Needed: the closing piece of a drive wheel's hub, which also houses one of the two wheel bearings. It turns with the wheel round a fixed axle.

Stations are along the wheel axis from the tread's middle:
- The hub's bore is 222 mm and open toward the motor. A ring gear fills it up to station 12.
- The bearing is 190 mm outside and 24 mm wide, starting at 12. It carries 18.9 kN, always toward the floor, so the load travels round the housing. Its inner ring stands still.
- A shaft seal, 170 mm outside and 12 mm wide, ends at 50 and runs on a fixed 150 mm land.
- Twelve M6 screws on a 206 mm circle, first at 15°, pass through to the hub and clamp the ring gear.
- A fixed flange, 214 mm across, starts at 52.

Yearly need: 200.

The load that travels round is the main problem. Screws in clearance holes would let the piece shift a little at every turn, so the rim is 222.04 mm for the 222 mm bore and is pressed in. The screws then only clamp. For the same reason the bearing seat is tight, at 189.97 mm.

It is turned from C45, with rim and bearing seat cut in one chucking so that they run true to each other. The length is 38 mm, from the ring gear to station 50.

Behind the bearing, a shoulder stops its outer ring. A relief 175 mm across and 0.5 mm deep lets that shoulder press on the outer ring alone. The 162 mm lip beyond it stops the seal. The screw heads sit in counterbores 6.5 mm deep, since the fixed flange passes only 2 mm from the end face.

CAD program (build123d, mm):

```python
"""Hub cover. Its face on the ring gear, at station 12, is z = 0, and z points toward the motor."""

import math
from collections import namedtuple
from build123d import *

Bearing = namedtuple("Bearing", "bore outside width")
CLEARANCE = {3: 3.4, 5: 5.5, 6: 6.6, 8: 9, 10: 11}
COUNTERBORE = {5: 9.5, 6: 11, 8: 14, 10: 18}
PRESS = 0.04
TIGHT = 0.03
EDGE, LEAD_IN = 0.5, 1
HUB_BORE = 222
MAIN = Bearing(140, 190, 24)  # 61928-2RS, with C3 clearance for its tight seat
HUB_PCD = 206
HUB_SCREWS = 12
COVER_SINK = 6.5
RING_2_X = -20
RING_2_W = 32
JOINT_X = RING_2_X + RING_2_W  # where the ring gear ends, and the cover and its bearing begin
HUB_SEAL, COVER_END, SEAL_STOP, RING_RELIEF = Bearing(150, 170, 12), 50, 162, 175


def polar(radius, angles):
    return [(radius * math.cos(math.radians(a)), radius * math.sin(math.radians(a))) for a in angles]


def around(diameter, count):
    """An even bolt circle whose holes straddle the x axis."""
    return polar(diameter / 2, [(k + 0.5) * 360 / count for k in range(count)])


def level(points, z):
    return Locations(*[(x, y, z) for x, y in points])


def profile(origin, *corners):
    """The (radius, z) points of a turned section, from its corners (diameter, station, chamfer if any)."""
    sharp, points = [(c[0] / 2, c[1] - origin) for c in corners], []
    for k, (corner, p) in enumerate(zip(corners, sharp)):
        if len(corner) == 2:
            points.append(p)
            continue
        for q in (sharp[k - 1], sharp[(k + 1) % len(sharp)]):
            share = corner[2] / math.dist(p, q)
            points.append((p[0] + share * (q[0] - p[0]), p[1] + share * (q[1] - p[1])))
    return points


def section(points):
    with BuildSketch(Plane.XZ) as sketch:
        Polygon(*points, align=None)
    return sketch.sketch


def counterbored(size, sink):
    CounterBoreHole(CLEARANCE[size] / 2, COUNTERBORE[size] / 2, sink)


MAIN_SEAT = MAIN.outside - TIGHT
COVER_D = HUB_BORE + PRESS  # the cover houses a main bearing and turns under the load, so it is pressed into the hub
LAND_X = JOINT_X + MAIN.width
HUB_SEAL_X = COVER_END - HUB_SEAL.width
HUB_COVER = profile(JOINT_X, (MAIN_SEAT, JOINT_X, LEAD_IN), (COVER_D, JOINT_X, LEAD_IN), (COVER_D, COVER_END, EDGE),
                    (HUB_SEAL.outside, COVER_END, LEAD_IN), (HUB_SEAL.outside, HUB_SEAL_X), (SEAL_STOP, HUB_SEAL_X), (SEAL_STOP, LAND_X + EDGE),
                    (RING_RELIEF, LAND_X + EDGE), (RING_RELIEF, LAND_X), (MAIN_SEAT, LAND_X))

with BuildPart() as cover:
    revolve(section(HUB_COVER), Axis.Z)
    with level(around(HUB_PCD, HUB_SCREWS), COVER_END - JOINT_X):
        counterbored(6, COVER_SINK)

result = cover.part
```
